This piece joins the lower body of a small classroom robot to its hood, main board and nose. Datum: middle of the wheel axle; x right, u forward, w up, in mm.

- Base bosses: (±9, -13) at w -12 and (±28.5, -35.4) at w 1.6. Its inner well walls, x ±23.8 to ±26, end at w 0.
- Wheels: radius 29.5 with the tyre stretched on its rim (29 before), from x 28.8 to 47.6 each side.
- Motor housings: up to w 6.9.
- Main board: underside w 45.2, screws (±43, -11) and (±16, -51.5), 2.15 mm locating holes (±11.3, -51.5).
- Hood: front ribs end at w 32.2, u 3, beyond x ±46; lugs (±45.5, -29) at w 46.9; side ribs 1.6 thick at u -7, beyond x ±48; inner faces at the deck x ±51, and ±49.5 behind u -21.3.
- Nose: screws (±20, w 14), seam u 10; roof from w 24.8 to 26.8, by which it hangs on this piece.
- Cell foam: press to w -3.2 at u -34, falling 14° forward.

A child's push brings 40 N to each front rib and 14 N to each lug. Leads pass up to the board. 5,000 a year.

The hood's front ribs land about 22 mm outboard of the nearest wall, so they decide the structure. I make a 1.8 mm deck over the wheels, with inner well walls that stand on the base, and a beam 12 mm high along the front edge. At 40 N the root sees 40 × 22 / 57 = about 15 MPa, which ABS carries.

It is moulded in ABS in a two-plate mould. Posts rise from the deck to the board and the hood's lugs, and are cored from below so that they do not sink. Two 2 mm dowels place the board. A pocket in the deck reaches down to press the foam on the cell, and a window ahead of it passes the leads. Notches in the deck's edges hold the hood's side ribs. At the front the deck steps down to two lugs for the nose; their screw slots are open at one end, so no slide is needed.

The model, in FreeCAD:

```python
"""Inner frame."""

import math
import FreeCAD as App
import Part
from FreeCAD import Vector

LEAN = 14
SIN, COS = math.sin(math.radians(LEAN)), math.cos(math.radians(LEAN))
SIDES = (1, -1)
DRAFT = 0.6
THIN = 1.8  # inner mouldings
GAP = 0.15  # a side, between two pieces that nest
PLAY = 0.3  # a side, where a chain of pieces or a cut edge sets the gap
PCB = 1.6
ROOT_R, RIB_R = 0.9, 0.5  # inside corners of the mouldings: half a wall between walls, less at ribs and bosses
UPRIGHT_R = 1.4  # upright inside corners, round which a root's fillet runs
FIT, LEAD_IN = 0.05, 0.4  # a side at pilots and dowels, and the chamfer that leads to them
PILOT_D = 1.8
PILOT_DEPTH = 5.7
CLEAR_D = 2.5
BOSS_D = 4.8
WELL_D = 5.2
WHEEL_R = 29
MOTOR_W = 12
MOTOR_H = 10
HALF_WIDTH, WIDTH_AT = 53.5, 40
TOP = 85.5
SEAM = -23
SIDE_TAPER = 5.5
FLOOR_TOP = 7.7
HOOD_WALL = 2.6  # bricks are pressed on the free cheeks
CHEEK_RIB_U = -7
CHEEK_RIB_IN = 47.9
CHEEK_RIB_T = 2.5
CHEEK_RIB_DRAFT = 0.5
HOOD_SCREWS = [(side * 45.5, -29) for side in SIDES]
BEZEL_W = 97.4
BEZEL_BACK = 4
NOSE_FRONT = 22
NOSE_TOP = 26.8
NOSE_WALL = 2
NOSE_SEAM = 10
NOSE_SCREWS = [(side * 20, 14) for side in SIDES]
WELL_BACK = -30.5
WELL_OUT = 49
BAND_END = WELL_BACK - 2
CELL_SIZE = (42, 30, 8)
CELL_Y = -31.3
FOAM_SQUEEZED = 2
DECK = 30.4
DECK_TOP = DECK + THIN
DECK_FRONT, DECK_REAR, DECK_BEAM = 2, -55.5, 12
FRAME_IN, FRAME_WALL, TUB_WALL = 24.2, 2, 1.5  # at the deck
TONGUE_TOP, TONGUE_T = NOSE_TOP - NOSE_WALL - GAP, 1.6
FRAME_PILOTS = [(side * 28.5, -35.4, 1.6) for side in SIDES]  # the rear wells pass over the base's bosses
FRAME_SCREWS = [(side * 9, -13, -12) for side in SIDES] + FRAME_PILOTS
MAIN_W = 45.2
MAIN_TOP = MAIN_W + PCB
MAIN_SCREWS = [(side * x, u) for side in SIDES for x, u in ((43, -11), (16, -51.5))]
FRAME_POSTS = [(MAIN_SCREWS, MAIN_W), (HOOD_SCREWS, MAIN_TOP + 0.1)]
MAIN_DOWELS, DOWEL_D = [(side * 11.3, MAIN_SCREWS[1][1]) for side in SIDES], 2  # they place the ports
LEANING = App.Placement(Vector(0, 0, WHEEL_R), App.Rotation(Vector(1, 0, 0), LEAN))
UPRIGHT = LEANING.inverse()


def slope(angle):
    return math.tan(math.radians(angle))


def on_body(x, y, z):
    """A point of the room as x, u, w."""
    return x, y * COS + (z - WHEEL_R) * SIN, (z - WHEEL_R) * COS - y * SIN


def side_at(w, u=SEAM):
    """Half the body's width."""
    return HALF_WIDTH - slope(DRAFT) * (w - WIDTH_AT) - slope(SIDE_TAPER) * (SEAM - u)


LUG_LEAN = slope(DRAFT) * (NOSE_TOP - NOSE_SCREWS[0][1])  # the draft of the frame's lugs, at the nose's screws
CELL_TOP = FLOOR_TOP + CELL_SIZE[2]


def line(a, b):
    return Part.LineSegment(a, b).toShape()


def arc(a, b, c):
    return Part.Arc(a, b, c).toShape()


def rounded(points, z, r, inset=0):
    """A counterclockwise outline with corners of radius r, then inset all round."""
    corners = [Vector(x, y, z) for x, y in points]
    arcs = []
    for i, corner in enumerate(corners):
        d1 = corner - corners[i - 1]
        d2 = corners[(i + 1) % len(corners)] - corner
        turn = 1 if d1.cross(d2).z > 0 else -1
        n1 = Vector(d1.y, -d1.x, 0).normalize()
        n2 = Vector(d2.y, -d2.x, 0).normalize()
        centre = corner - (n1 + n2) * (turn * r / (1 + n1.dot(n2)))
        reach = turn * (r - turn * inset)
        middle_way = (n1 + n2).normalize()
        arcs.append((centre + n1 * reach, centre + middle_way * reach, centre + n2 * reach))
    edges = []
    for i, points_on_arc in enumerate(arcs):
        edges += [arc(*points_on_arc), line(points_on_arc[2], arcs[(i + 1) % len(arcs)][0])]
    return Part.Wire(edges)


def block(x0, x1, y0, y1, wide, narrow, r=0, draft=DRAFT):
    """A drafted block that has these sizes at z = wide and narrows toward z = narrow."""
    x0, x1 = sorted((x0, x1))
    y0, y1 = sorted((y0, y1))
    sections = []
    for z, less in ((wide, 0), (narrow, slope(draft) * abs(narrow - wide))):
        if r:
            sections.append(rounded([(x0, y0), (x1, y0), (x1, y1), (x0, y1)], z, r, less))
        else:
            a, b, c, d = x0 + less, x1 - less, y0 + less, y1 - less
            sections.append(Part.makePolygon([Vector(a, c, z), Vector(b, c, z), Vector(b, d, z), Vector(a, d, z), Vector(a, c, z)]))
    return Part.makeLoft(sections, True, True)


def boss(x, y, root, tip, d=BOSS_D, draft=DRAFT):
    """A round post of diameter d at its tip, which widens toward its root."""
    way = math.copysign(1, tip - root)
    return Part.makeCone(d / 2 + slope(draft) * abs(tip - root), d / 2, abs(tip - root), Vector(x, y, root), Vector(0, 0, way))


def bore(x, y, z0, z1, d=CLEAR_D):
    return Part.makeCylinder(d / 2, abs(z1 - z0), Vector(x, y, min(z0, z1)))


def funnel(x, y, mouth, way, d):
    """The lead-in of a hole of diameter d."""
    return Part.makeCone(d / 2 + LEAD_IN, d / 2 - LEAD_IN, 2 * LEAD_IN, Vector(x, y, mouth), Vector(0, 0, way))


def pointed(x, y, root, tip, d=BOSS_D):
    """A post whose tip has a lead-in."""
    way = math.copysign(1, tip - root)
    neck = tip - way * LEAD_IN
    point = Part.makeCone(d / 2, d / 2 - LEAD_IN, LEAD_IN, Vector(x, y, neck), Vector(0, 0, way))
    return boss(x, y, root, neck, d).fuse(point).removeSplitter()


def pilot(x, y, mouth, way, depth=PILOT_DEPTH, d=PILOT_D):
    """The hole for a thread-forming screw, with its lead-in."""
    lead_in = Part.makeCone(d / 2 + 0.35, d / 2 - 0.15, 0.5, Vector(x, y, mouth - way * 0.1), Vector(0, 0, way))
    return lead_in.fuse(boss(x, y, mouth, mouth + way * depth, d - slope(DRAFT) * depth)).removeSplitter()


def middle(edge):
    return edge.valueAt(edge.getParameterByLength(edge.Length / 2))


def seams(shape, parts):
    """The edges of a shape that lie on no edge of these parts."""
    old = Part.makeCompound([e for part in parts for e in part.Edges if not e.Degenerated])
    return [e for e in shape.Edges if not e.Degenerated and old.distToShape(Part.Vertex(middle(e)))[0] > 1e-3]


def upright(edges):
    """Those that run along the mould's pull."""
    return [edge for edge in edges if abs(edge.tangentAt(edge.getParameterByLength(edge.Length / 2)).z) > 0.9]


def at_deck_top(edges):
    return [edge for edge in edges if abs(middle(edge).z - DECK_TOP) < FIT]


def end_rounded(solid, end, r):
    """With a round edge about its lowest (0) or highest (-1) face."""
    return solid.makeFillet(r, sorted(solid.Faces, key=lambda f: f.CenterOfMass.z)[end].Edges)


def level_slab(z0, z1):
    return Part.makeBox(140, 140, z1 - z0, Vector(-70, -100, z0)).transformed(UPRIGHT.toMatrix())


def both_sides(solid):
    return [solid, solid.mirror(Vector(0, 0, 0), Vector(1, 0, 0))]


def press_tub(inset):
    """The pocket in the deck whose floor presses the foam on the cell."""
    u = on_body(0, CELL_Y, CELL_TOP)[1]
    tub = block(-12 + inset, 12 - inset, u - 9 + inset, u + 8 - inset, DECK_TOP, -15, 4 - inset)
    return end_rounded(tub.common(level_slab(CELL_TOP + FOAM_SQUEEZED + inset, 100)), 0, ROOT_R + TUB_WALL - inset)


def upper_well():
    """The upper half of the right wheel's well, with a screw well in its corner. It runs on past the deck's edges, and is trimmed with them."""
    x, u, _ = FRAME_PILOTS[0]
    r = UPRIGHT_R
    sections = []
    for w in (DECK + 1, 0):
        less = slope(DRAFT) * (DECK - w)
        inner, outer, rear, back = FRAME_IN + less, FRAME_IN + FRAME_WALL - less, BAND_END + less, WELL_BACK - less
        # the round of the screw well, and the fillet between it and the band
        round_r = x - inner
        centre = Vector(x, u, w)
        rise = rear - r - u
        hollow = Vector(x + math.sqrt((round_r + r) ** 2 - rise ** 2), rear - r, w)
        toward = (hollow - centre).normalize()
        start = centre + toward * round_r
        halfway = hollow + (Vector(0, 1, 0) - toward).normalize() * r
        end = Vector(hollow.x, rear, w)
        # the fillet between the band and the inner wall
        k = r * (1 - math.sqrt(0.5))
        a, b, c = Vector(outer + r, back, w), Vector(outer + k, back + k, w), Vector(outer, back + r, w)
        sections.append(Part.Wire([
            arc(Vector(inner, u, w), Vector(x, u - round_r, w), start),
            arc(start, halfway, end),
            line(end, Vector(HALF_WIDTH, rear, w)),
            line(Vector(HALF_WIDTH, rear, w), Vector(HALF_WIDTH, back, w)),
            line(Vector(HALF_WIDTH, back, w), a),
            arc(a, b, c),
            line(c, Vector(outer, NOSE_FRONT, w)),
            line(Vector(outer, NOSE_FRONT, w), Vector(inner, NOSE_FRONT, w)),
            line(Vector(inner, NOSE_FRONT, w), Vector(inner, u, w)),
        ]))
    well = Part.makeLoft(sections, True, True)
    return well.cut([block(FRAME_IN + FRAME_WALL, HALF_WIDTH + 5, u - 5, WELL_BACK + 5, -1, GAP, draft=0),
                     block(0, HALF_WIDTH, u - 5, BAND_END, -1, GAP, draft=0)]).removeSplitter()


wing, step, side = side_at(DECK) - HOOD_WALL - 0.2, SEAM + 1.85, WELL_OUT - 0.3
half = [(wing, NOSE_FRONT), (wing, step), (side, step), (side, BAND_END - 2), (33, -45), (22, -45), (22, DECK_REAR)]
web, beam_top = FRAME_SCREWS[0][1], DECK_TOP + DECK_BEAM

# upper halves of the wheel wells, whose inner walls stand on those of the base; a web through the front screw wells lets the driver pass to the nose
before = Part.makeCompound(both_sides(upper_well()))
parts = [block(-FRAME_IN - 1, FRAME_IN + 1, web - 0.8, web + 0.8, DECK + 1, NOSE_SCREWS[0][1] + 3.5),
         *[boss(x, u, DECK + 1, w, WELL_D + 2.4) for x, u, w in FRAME_SCREWS[:2]]]
p = before.fuse(parts).removeSplitter()
p = p.makeFillet(UPRIGHT_R, upright(seams(p, [before, *parts])))

# deck, tub over the cell, and the beam along the front edge
before = p
parts = [block(-HALF_WIDTH - 5, HALF_WIDTH + 5, DECK_REAR - 5, NOSE_FRONT + 5, DECK, DECK_TOP, draft=0), press_tub(0)]
p = before.fuse(parts).removeSplitter()
p = p.makeFillet(ROOT_R, [e for e in seams(p, [before, *parts]) if middle(e).z < DECK + FIT])
before = p
beam = block(-HALF_WIDTH, HALF_WIDTH, DECK_FRONT - THIN, NOSE_SEAM, DECK_TOP - FIT, beam_top)
p = before.fuse(beam).removeSplitter()
p = p.makeFillet(ROOT_R, seams(p, [before, beam]))

# posts for the main board and the hood; ribs tie the board's two dowels to its posts, and brace those of the hood
posts = [boss(x, u, DECK + 1, top) for places, top in FRAME_POSTS for x, u in places]
for x, u in MAIN_DOWELS:
    posts += [pointed(x, u, DECK + 1, MAIN_TOP + 2 * LEAD_IN, DOWEL_D),
              block(x, math.copysign(MAIN_SCREWS[1][0] - 1.5, x), u - 0.7, u + 0.7, DECK + 1, MAIN_W)]
posts += [block(x - math.copysign(2, x), x - math.copysign(6, x), u - 0.8, u + 0.8, DECK + 1, MAIN_W) for x, u in HOOD_SCREWS]
before = p
p = before.fuse(posts).removeSplitter()
p = p.makeFillet(RIB_R, at_deck_top(seams(p, [before])))

# step down to the nose, with two lugs for its screws
ledge = block(-FRAME_IN - 1, FRAME_IN + 1, DECK_FRONT - THIN, NOSE_FRONT - 1, DECK + 1, NOSE_TOP - THIN)
ledge = ledge.makeFillet(ROOT_R + THIN, [min(ledge.Edges, key=lambda e: (round(e.CenterOfMass.z, 3), e.CenterOfMass.y))])
x, w = NOSE_SCREWS[0]
parts = [ledge, *both_sides(block(x - 3.6, x + 5, NOSE_SEAM - THIN - 2 * LUG_LEAN, NOSE_SEAM + 2, NOSE_TOP, w - 3))]
before = p
p = before.fuse(parts).removeSplitter()
p = p.makeFillet(RIB_R, [e for e in seams(p, [before, *parts]) if middle(e).y < NOSE_SEAM - 1])
p = p.cut(end_rounded(block(-70, 70, DECK_FRONT + slope(DRAFT) * (DECK_TOP - NOSE_TOP), 40, NOSE_TOP, beam_top + 1, UPRIGHT_R, -DRAFT), 0, ROOT_R)).removeSplitter()
front = Part.makeBox(200, 100, 200, Vector(-100, 0, -100))
front = front.rotated(Vector(0, 0, 0), Vector(1, 0, 0), -DRAFT).translated(Vector(0, NOSE_SEAM, NOSE_TOP))
p = p.cut(front).removeSplitter()

# a shelf at each end of the beam for the hood's ribs, the deck's outline, and a notch for each motor clamp
p = p.fuse(both_sides(block(BEZEL_W / 2 - 4, HALF_WIDTH, DECK_FRONT - 1, BEZEL_BACK - GAP, DECK, DECK_TOP, draft=0))).removeSplitter()
outline = half[::-1] + [(-a, b) for a, b in half]
less = slope(DRAFT) * MAIN_TOP
p = p.common(Part.makeLoft([rounded(outline, DECK - MAIN_TOP, ROOT_R, less),
                            rounded(outline, DECK, ROOT_R),
                            rounded(outline, DECK + MAIN_TOP, ROOT_R, less)], True, True)).removeSplitter()
p = p.cut(end_rounded(block(-30, 30, -MOTOR_W / 2 - 2.2, NOSE_FRONT, 0, MOTOR_H / 2 + THIN + PLAY), -1, RIB_R)).removeSplitter()

# each lug is forked, and has a tongue that carries the nose
p = p.fuse(both_sides(block(x - 3, x + 3, NOSE_SEAM - 1, NOSE_SEAM + 2.5, TONGUE_TOP, TONGUE_TOP - TONGUE_T, draft=0))).removeSplitter()
r = CLEAR_D / 2
a, b = Vector(x - r, NOSE_SEAM, w), Vector(x + r, NOSE_SEAM, w)
c, d = Vector(x + r, NOSE_SEAM, w - 4), Vector(x - r, NOSE_SEAM, w - 4)
fork = Part.Wire([arc(a, Vector(x, NOSE_SEAM, w + r), b), line(b, c), line(c, d), line(d, a)])
p = p.cut(both_sides(Part.Face(fork).extrude(Vector(0, -2 * THIN, 0)))).removeSplitter()

# the insides of tub and screw wells, the window for the leads; the posts are cored from below
before = p
p = before.cut(press_tub(TUB_WALL)).removeSplitter()
p = p.makeFillet(ROOT_R + TUB_WALL, at_deck_top(seams(p, [before])))
p = p.cut([boss(x, u, DECK_TOP, w + THIN, WELL_D - 0.2) for x, u, w in FRAME_SCREWS]).removeSplitter()
p = p.cut([bore(x, u, w, w + THIN) for x, u, w in FRAME_SCREWS]).removeSplitter()
for x, u, w in FRAME_PILOTS:
    p = p.cut([boss(x, u, 0, w, BOSS_D + 2 * FIT), funnel(x, u, GAP, 1, BOSS_D + 2 * FIT)]).removeSplitter()
p = p.cut(block(-22.5, 22.5, -7.5, DECK_FRONT - THIN - ROOT_R - 0.1, DECK - 1, DECK_TOP + 1, 2, 0)).removeSplitter()
for places, top in FRAME_POSTS:
    p = p.cut([pilot(x, u, top, -1) for x, u in places]).removeSplitter()
    p = p.cut([boss(x, u, DECK - ROOT_R, top - PILOT_DEPTH - 1.3, 2.2) for x, u in places]).removeSplitter()

# notches for the ribs of the cheeks
notch = CHEEK_RIB_T / 2 - slope(CHEEK_RIB_DRAFT) * (TOP - DECK_TOP) + FIT
profile = [(notch, 0), (notch, THIN - 2 * LEAD_IN), (notch + LEAD_IN, THIN), (-notch - LEAD_IN, THIN), (-notch, THIN - 2 * LEAD_IN), (-notch, 0), (notch, 0)]
profile = Part.makePolygon([Vector(CHEEK_RIB_IN, CHEEK_RIB_U + y, DECK + z) for y, z in profile])
p = p.cut(both_sides(Part.Face(profile).extrude(Vector(5, 0, 0)))).removeSplitter()

result = p
Part.show(result)
```
